Seal the joint between a robot's floor and the battery hatch screwed under it. The hatch comes off for every battery change and must close tight again by hand.

All sizes are from the hatch's centre:
- Hatch: flat plate 352 × 242 mm, corner radius 8 mm.
- Floor opening above it: 306 × 196 mm, corner radius 5 mm.
- Ten M5 screws at (±164, ±109), (±164, 0) and (±55, ±109) mm. Round each lies a steel ring, 10 mm outside and 2 mm high, which sets the gap between the plates.
- Both faces are powder-coated sheet and not perfectly flat.
- Rain and spray from the wheels, IP55, -25 to 50 °C.
- 120 a year, with no budget for a cutting die.

Thin sheet between screws up to 110 mm apart won't press a hard rubber evenly, so the seal must be soft. I choose closed-cell EPDM foam, 3 mm thick. The steel rings stop it at 2 mm, a squeeze of one third, however hard the screws are tightened.

The gasket fills the whole band between the hatch's outline and the opening, 23 mm wide. Ten 10 mm holes fit round the rings. These are loose, so they can't locate it while the hatch is raised. The foam must therefore be ordered with a self-adhesive back and stuck to the hatch, its holes centred on the screw holes; it then keeps the rings in place too. Along the sides, 7 mm of foam remains outside each ring and 6 mm inside it, so water that creeps up a screw still meets a closed strip before the opening.

It is laser cut in one piece, so there are no joints at the corners and no die to pay for.

The model, in CadQuery:

```python
"""Hatch gasket."""

import cadquery as cq

GASKET_T = 3
SPACER_D = 10
HATCH, HATCH_R, HATCH_WINDOW, HATCH_SCREWS, HATCH_MID_X = (352, 242), 8, (306, 196), (328, 218), 55  # the battery stands on this hatch, and is lowered out with it


def grid(dx, dy, about=(0, 0)):
    """The corners of a rectangle, or the ends of a line if one side is 0."""
    return [(about[0] + x, about[1] + y) for x in sorted({-dx / 2, dx / 2}) for y in sorted({-dy / 2, dy / 2})]


HATCH_HOLES = grid(*HATCH_SCREWS) + grid(HATCH_SCREWS[0], 0) + grid(2 * HATCH_MID_X, HATCH_SCREWS[1])

window = cq.Workplane("XY").rect(*HATCH_WINDOW).extrude(GASKET_T).edges("|Z").fillet(5)

gasket = (
    cq.Workplane("XY")
    .rect(*HATCH)
    .extrude(GASKET_T)
    .edges("|Z")
    .fillet(HATCH_R)
    .cut(window)
    .cut(cq.Workplane("XY").pushPoints(HATCH_HOLES).circle(SPACER_D / 2).extrude(GASKET_T))
)

result = gasket
```
